The underside of a robot's cast base has a round service opening, Ø200 mm, closed by a thin Ø232 steel plate with six M4 screws on Ø216. Water that runs under the foot must stay out (IP67). A step round the opening, out to Ø209 and 1 mm deep, is there for a seal; beyond it the plate lies metal to metal. We need that seal, 1,000 a year.

The plate is thin and its screws are 108 mm apart, so the seal must close under little force. Closed-cell EPDM foam does this where solid rubber would lift the plate between screws.

The ring is Ø209 outside and Ø200 inside, which fills the step. It is 1.5 mm thick, and the 1 mm step squeezes it by a third once the plate is down. The screw holes begin at Ø211.5, so the ring stays whole, without holes. Cutting it in one piece on a steel-rule die wastes the middle of the sheet, but a strip bent round would have a butt joint that can leak.

The part in CadQuery (millimetres):

```python
"""Floor gasket."""

import cadquery as cq

GASKET_T = 1.5
REBATE_W = 4.5
FLOOR_HOLE = 200

result = (
    cq.Workplane("XY")
    .circle(FLOOR_HOLE / 2 + REBATE_W)
    .circle(FLOOR_HOLE / 2)
    .extrude(GASKET_T)
)
```
